- Upright that carries a small pick-and-place beam beside a cabinet.
- Datum: the column's foot, z = 0.
- Lower clamp block: 25 H7 bore, 60 deep, closed below. M8 set screws from the rear at z = 15 and 45.
- Upper arm: 25 H7 bore from z = 312 to 352, M8 set screws from the front at z = 323 and 341.
- Both joints must come apart again for service.
- Load: 5 kg hanging 165 out to the rear; sideways thrust up to 250 N at z = 327, acting 191 out, as the beam's slide starts and stops.
- Dry hall. 12 per year.

Ground, hardened 25 mm shaft fits both H7 bores as bought, so the column is a 352 mm length of it, chromed as bought. Only the flats are machined.

Sideways thrust decides the diameter. It bends the column with 250 N × 267 mm = 67 N m at the clamp's top, which is 44 MPa. It also twists it with 250 × 191 = 48 N m. Over the 252 mm free length that is 0.23°; a 20 mm shaft would twist 0.56°, and the beam would sway more as it stops.

Set screws would raise burrs on a round shaft and jam it in its bore. They press on flats 1.5 deep instead, one at the rear of the foot from z = 0 to 56 and one at the front of the top from 316 to 352. Both end inside their bores.

The part in OpenSCAD (millimetres):

```openscad
// Column.

$fn = 96;
eps = 0.01;

G6 = 0.02;
COLUMN_D = 25;
COLUMN_Z = [778, 1130];
length = COLUMN_Z[1] - COLUMN_Z[0];
COLUMN_FLAT = COLUMN_D / 2 - 1.5;
COLUMN_FLATS = [[0, 56], [length - 36, length]];

function span(half, middle = 0) = [middle - half, middle + half];

module block(x, y, z) {
    translate([x[0], y[0], z[0]])
        cube([x[1] - x[0], y[1] - y[0], z[1] - z[0]]);
}

module column() {
    difference() {
        cylinder(d = COLUMN_D - G6, h = length);

        // flats for the set screws
        block(span(COLUMN_D / 2), [COLUMN_FLAT, COLUMN_D], COLUMN_FLATS[0] - [eps, 0]);
        block(span(COLUMN_D / 2), [-COLUMN_D, -COLUMN_FLAT], COLUMN_FLATS[1] + [0, eps]);
    }
}

column();
```
